The lower of two coaxial knobs under a microscope stage drives the slide lengthwise. Fingers find it by touch, below a knob of 28 mm. Depths are from its top end.

- Torque reaches 0.7 N m. It goes into a knurled brass hub, 9 mm in diameter and 9 mm long from the top end, with a groove 2 mm wide and 0.5 mm deep round its middle. The joint is permanent.
- Under the hub, a 7 mm washer and an M3 nut are tightened with a socket wrench from below. The axle's end reaches 14.7 mm deep.
- A soft cap then closes the lower end. Its plug is 3 mm deep, with a ring of 17.6 mm that needs 0.6 mm of squeeze in diameter. Its rim is 21 mm across.
- The knob may hang down 30 mm at most.
- Yearly need: 2,000.

Everything inside is reached from below, so the knob is a cup that opens downward. The cap's ring of 17.6 mm less its squeeze gives a 17 mm mouth, and that also admits a socket for the nut. The first 3 mm of the bore have no draft, so the plug grips along its whole depth.

With 2.5 mm walls the outside becomes 22 mm, which takes the cap's 21 mm rim and feels smaller than the 28 mm knob above. At 20 mm long, the plug's end stays 20 - 3 - 14.7 = 2.3 mm from the axle.

ABS is moulded round the hub, with 2 mm of plastic about it. The torque loads the hub's surface with 0.7/0.0045 = 156 N on about 200 mm², or 0.8 MPa.

The forty flutes lie along the mould's pull, and the outside has 1 degree of draft.

The part in CadQuery (millimetres):

```python
"""X knob."""

from math import cos, radians, sin, tan
import cadquery as cq

KNOB_WALL, KNOB_DRAFT, FLUTE_DEPTH = 2.5, 1, 0.5
X_KNOB_D, X_KNOB_L, X_FLUTES = 22, 20, 40
X_KNOB_BORE = X_KNOB_D - 2 * KNOB_WALL
X_HUB_D = 9
X_HUB_L = 9
HUB_WALL = 2
HUB_GROOVE = (2, 0.5)
CAP_PLUG = 3


def turned(profile):
    """A solid of revolution about z, from (diameter, z)."""
    return (
        cq.Workplane("XZ")
        .polyline([(d / 2, z) for d, z in profile])
        .close()
        .revolve(360, (0, 0, 0), (0, 1, 0))
    )


def ribbed(d, depth, count):
    """The corners of the section of a fluted knob."""
    corners = []
    for n in range(count):
        for r, turn in ((d / 2, -0.15), (d / 2, 0.15), (d / 2 - depth, 0.5)):
            angle = radians((n + turn) * 360 / count)
            corners.append((r * cos(angle), r * sin(angle)))
    return corners


def drafted(d, length):
    return d - 2 * length * tan(radians(KNOB_DRAFT))


def grip(d, length, flutes):
    """A fluted, drafted drum with a plain band at its foot, standing on z = 0."""
    drum = (
        cq.Workplane("XY")
        .polyline(ribbed(d, FLUTE_DEPTH, flutes))
        .close()
        .workplane(offset=length)
        .polyline(ribbed(drafted(d, length), FLUTE_DEPTH, flutes))
        .close()
        .loft(ruled=True)
    )
    band = turned([(0, 0), (d + 0.1, 0), (drafted(d, KNOB_WALL) + 0.1, KNOB_WALL), (0, KNOB_WALL)])
    return drum.union(band)


def hub(d, top, length):
    """What a knob is moulded round: a drum with a groove at its middle."""
    (width, depth), middle = HUB_GROOVE, top - length / 2
    groove = [
        (d, middle - width / 2),
        (d - 2 * depth, middle - width / 2),
        (d - 2 * depth, middle + width / 2),
        (d, middle + width / 2),
    ]
    return turned([(0, top - length), (d, top - length), *groove, (d, top), (0, top)])


def knob_core(bore_d, top, hub_d, hub_l, plain=0):
    """The hollow of a knob, round the boss that holds its hub; the first of it may be plain, for a cap."""
    web, end, boss = top - KNOB_WALL, top - hub_l, hub_d + 2 * HUB_WALL
    core = turned([
        (0, 0),
        (bore_d, 0),
        *[(bore_d, plain)] * (plain > 0),
        (drafted(bore_d, web - plain), web),
        (boss, web),
        (drafted(boss, web - end), end),
        (0, end),
    ])
    return core.edges(">Z").fillet(0.7)


def x_knob_core():
    return knob_core(X_KNOB_BORE, X_KNOB_L, X_HUB_D, X_HUB_L, CAP_PLUG)


result = (
    grip(X_KNOB_D, X_KNOB_L, X_FLUTES)
    .cut(x_knob_core())
    .cut(hub(X_HUB_D, X_KNOB_L, X_HUB_L))
)
```
